We need the lid for a flat server flash drive. Measure x from the middle, y from the front face and z from the underside, in mm.

The aluminium body offers a bare ledge at z 6.3. Its outer edge is at x ±36.8, it starts at y 1.7 and the body ends at y 106.2. In the front corners, x 30.1 to 36.8 either side, the recess starts at y 0.7. Four M2 screws, heads 3.5 across and 0.6 high, enter lands at z 6.3, at x ±34.1, y 10.7 and 92.6.

Nothing may pass z 7.5, heads included. Chips from y 44 to 91 give heat through wet-dispensed filler to a flat underside at z 7. Shield the top of the front air opening, x −30.4 to −14.6, but leave it free below z 5.8. A thumb may press with 40 N; props reach z 6.8 at (−3.5, 99) and (±10.4, 19). Black outside, earthed to the body, 200,000 a year.

Between the filler at z 7 and the limit at 7.5 there is exactly 0.5 mm, so the cover is 0.5 sheet. Aluminium 5052-H32 conducts heat and forms well; at this volume it is blanked, formed, trimmed and pierced in a press, then coated black with the contact faces left bare.

- **Screw seats:** pressed down to z 6.8, they put the heads at 7.4 and rest directly on the lands. They open to the sides and their walls slope 25°. The rear right one runs on along the edge.
- **Skirt:** 73 wide outside, it leaves 0.3 to the recess each side. It stops 0.05 above the ledge between the seats, because trimming leaves it about 0.1 long and the screws then spring it down.
- **Lip:** 14 wide, it hangs to z 5.8 over the air opening. A slit at each side lets it bend separately from the skirt.
- **Top:** the middle falls 0.25 toward the front, starting at y 28, well clear of the filler. Two short score marks lie there.

The part in CadQuery (millimetres):

```python
"""Cover."""

from math import radians, sqrt, tan
import cadquery as cq

WIDTH, LENGTH, HEIGHT = 76, 112.75, 7.5
CASE_L = 106.2
SIDES = (-1, 1)
LEDGE_Z = 6.3  # the cover's skirt and seats bear on a ledge and four lands of bare metal
COVER_HOLE = 2.4
SEAT_X, SEAT_Y = 34.1, (10.7, 92.6)
COVER_SCREWS = [(s * SEAT_X, y) for y in SEAT_Y for s in SIDES]
SHEET, BEND_R, COVER_W, COVER_R = 0.5, 1, 73, 1.5
COVER_FRONT, COVER_REAR, EAR_Y = 2, 105.9, 1
SEAT_R, SEAT_DRAFT, SEAT_BEND_R, STEP_DRAFT = 3.1, 25, 0.3, 45
SEAT_Z = LEDGE_Z + SHEET
BAY_X, BAY_Y = 33, 86.2  # the rear right seat runs on along the edge
PANEL_X, PANEL_L, PANEL_DROP = 30.4, 28, 0.25  # the middle falls toward the front
PANEL = cq.Plane(origin=(0, 0, HEIGHT - PANEL_DROP), xDir=(1, 0, 0), normal=(0, -PANEL_DROP, PANEL_L))
SCORE_X, SCORE_Y, SCORE_W, SCORE_DEPTH = 25.7, (3, 12.7), 0.2, 0.12
LIP_X, LIP_Y, LIP_Z, SLIT_W, SLIT_L = (-30, -16), 0.4, 5.8, 1, 2.6
TRIM_PLAY = 0.05  # the trim leaves the skirt 0.1 longer than drawn, and the screws spring it onto the base


def span(xs, ys, zs):
    """A block between two x, two y and two z."""
    (x0, x1), (y0, y1), (z0, z1) = sorted(xs), sorted(ys), sorted(zs)
    return cq.Workplane().box(x1 - x0, y1 - y0, z1 - z0, centered=False).translate((x0, y0, z0))


def across(width, middle=0):
    return middle - width / 2, middle + width / 2


def flared(depth, center, width, length, height):
    """A block that stands on the panel's plane, sunk by depth, and widens upward."""
    flare = 2 * height * tan(radians(STEP_DRAFT))
    return (
        cq.Workplane(PANEL)
        .workplane(offset=-depth)
        .center(*center)
        .rect(width, length)
        .workplane(offset=height)
        .rect(width + flare, length + flare)
        .loft(ruled=True)
    )


def seat_pockets(top, shift):
    """The four seats, sunk from z = top, with their outlines widened by shift."""
    seat_r, corner_r = SEAT_R + shift, COVER_R + shift
    end_x, rear_y = SEAT_X + 2 * SEAT_R, SEAT_Y[1]
    corner_x, corner_y = BAY_X + COVER_R, BAY_Y + COVER_R
    # centre of the bend between the rear right seat and its bay
    bend_x = BAY_X - BEND_R
    bend_y = rear_y - sqrt((SEAT_R + BEND_R) ** 2 - (SEAT_X - bend_x) ** 2)
    k = seat_r / (SEAT_R + BEND_R)
    return (
        cq.Workplane(origin=(0, 0, top))
        .pushPoints([(s * (SEAT_X + SEAT_R), y) for s, y in ((-1, SEAT_Y[0]), (1, SEAT_Y[0]), (-1, rear_y))])
        .slot2D(2 * SEAT_R + 2 * seat_r, 2 * seat_r)
        .moveTo(corner_x, corner_y - corner_r)
        .lineTo(end_x, corner_y - corner_r)
        .tangentArcPoint((end_x + corner_r, corner_y), relative=False)
        .lineTo(end_x + corner_r, rear_y + SEAT_R - COVER_R)
        .tangentArcPoint((end_x, rear_y + seat_r), relative=False)
        .lineTo(SEAT_X, rear_y + seat_r)
        .tangentArcPoint((SEAT_X - k * (SEAT_X - bend_x), rear_y - k * (rear_y - bend_y)), relative=False)
        .tangentArcPoint((BAY_X - shift, bend_y), relative=False)
        .lineTo(BAY_X - shift, corner_y)
        .tangentArcPoint((corner_x, corner_y - corner_r), relative=False)
        .close()
        .extrude(SEAT_Z - HEIGHT, taper=SEAT_DRAFT)
    )


def cover_form(inset, foot):
    """The solid under the cover's upper face (inset 0) or its lower face (inset SHEET), down to z = foot."""
    top, half = HEIGHT - inset, COVER_W / 2 - inset
    shift, step_shift = (inset * tan(radians(45 - draft / 2)) for draft in (SEAT_DRAFT, STEP_DRAFT))  # of sloped walls, between the faces
    # an oversize slab with the four seats
    seated = (
        cq.Workplane(origin=(0, CASE_L / 2, foot))
        .box(2 * WIDTH, LENGTH, top - foot, centered=(True, True, False))
        .cut(seat_pockets(top, shift))
    )
    seated = seated.edges().filter(lambda e: abs(e.Center().z - (SEAT_Z - inset)) < 0.01).fillet(SEAT_BEND_R + inset)
    rims = [e for wire in seated.faces(">Z").val().innerWires() for e in wire.Edges()]
    seated = seated.newObject(rims).fillet(SEAT_BEND_R + SHEET - inset)

    pans = [((-half, half), (COVER_FRONT + inset, COVER_REAR - inset), COVER_R - inset),
            *[((s * (PANEL_X + inset), s * half), (EAR_Y + inset, SEAT_Y[0]), COVER_R - inset) for s in SIDES],
            ((LIP_X[0] - SLIT_W + inset, LIP_X[1] + SLIT_W - inset), (LIP_Y + inset, SEAT_Y[0]), 0)]
    form = None
    for xs, ys, radius in pans:  # the main pan, its two ears and the lip
        pan = span(xs, ys, (foot, top))
        if radius:
            pan = pan.edges("|Z").fillet(radius)
        pan = pan.faces(">Z").edges().fillet(BEND_R - inset)
        form = form.union(pan) if form else pan
    panel = flared(inset, (0, 0), 2 * (PANEL_X - PANEL_DROP + step_shift), 3 * PANEL_L, 1)
    return form.intersect(seated).cut(panel)


def score_lines():
    """Two short marks, coined into the falling middle of the cover."""
    left, right = (
        flared(SCORE_DEPTH, (s * SCORE_X, sum(SCORE_Y) / 2), SCORE_W, SCORE_Y[1] - SCORE_Y[0], 2 * SCORE_DEPTH)
        for s in SIDES
    )
    return left.union(right)


cover = cover_form(0, LIP_Z).cut(cover_form(SHEET, LIP_Z))

# the skirt is trimmed all round, but for the lip
lip = span(LIP_X, (0, COVER_FRONT), (0, HEIGHT))
cover = cover.cut(span(across(WIDTH), (0, LENGTH), (0, LEDGE_Z)).cut(lip))

# and a little shorter between the seats
trim = span(across(WIDTH), (0, LENGTH), (0, LEDGE_Z + TRIM_PLAY)).cut(lip)
for y in SEAT_Y:
    trim = trim.cut(span(across(WIDTH), across(2 * SEAT_R, y), (0, HEIGHT)))
trim = trim.cut(span((SEAT_X - SEAT_R, WIDTH), (BAY_Y, SEAT_Y[1]), (0, HEIGHT)))
cover = cover.cut(trim)

# relief slits beside the lip, and screw holes
openings = (
    cq.Workplane()
    .pushPoints([(LIP_X[0] - SLIT_W / 2, 0), (LIP_X[1] + SLIT_W / 2, 0)])
    .slot2D(2 * SLIT_L, SLIT_W, 90)
    .pushPoints(COVER_SCREWS)
    .circle(COVER_HOLE / 2)
    .extrude(HEIGHT)
)
cover = cover.cut(openings).cut(score_lines())

result = cover
```
